Each front wheel of a small toy car turns freely on the door that carries it, and needs an axle that also keeps it on. Measure outward from the inner face of the door's ABS fist. The fist has a 2.1 mm bore, 4.0 mm long. The ABS wheel's hub begins at 4.1 and has a blind hole of 1.98 mm whose floor is at 10.4; the tyre's middle is at 7.85. The axle goes in from the inner side, where there is room for 0.8 mm beyond the face. The wheel is carried about 2 mm clear of the floor in use, but a child holding it back can load it with 5 N. The toy is used indoors, and 200,000 axles are needed a year.

A headed steel pin does both jobs, and cold heading forms it from wire in quick strokes, which suits 200,000 a year.

The shank is 2 mm thick. It presses into the wheel's 1.98 mm hole and turns with it in the fist's 2.1 mm bore. That puts the bearing in the 4 mm long fist, so the play tilts the wheel by only 0.1 / 4 = 0.025.

The shank is 10.5 mm long. It meets the floor of the wheel's hole while the head is still 0.1 mm off the fist, so however hard it is pressed, it can't clamp the wheel. The head is 3.2 mm across and 0.5 mm thick, enough to stop the axle pulling through and low enough for the room inside.

A load of 5 N at the tyre's middle gives 5 × 3.85 / 0.785 = 25 MPa. The tip is chamfered to find the hole.

The part in FreeCAD (millimetres):

```python
"""Front axle. z = 0 is the underside of the head, 0.1 inward of the fist's inner face; the shank points outward, toward -z."""

import FreeCAD as App
import Part
from FreeCAD import Vector

AXLE = 2.0
FRONT_AXLE_L = 10.5


def lathe(profile):
    """A profile of (radius, along) revolved about the z axis."""
    points = [Vector(r, 0, along) for r, along in profile]
    face = Part.Face(Part.makePolygon(points + points[:1]))
    return face.revolve(Vector(0, 0, 0), Vector(0, 0, 1), 360)


def pin_profile(d, length):
    head = 0.8 * d
    return [(0, 0.5), (head - 0.15, 0.5), (head, 0.35), (head, 0), (d / 2, 0), (d / 2, 0.2 - length), (d / 2 - 0.15, -length), (0, -length)]


d = AXLE
length = FRONT_AXLE_L

pin = lathe(pin_profile(d, length))

result = pin
Part.show(result)
```
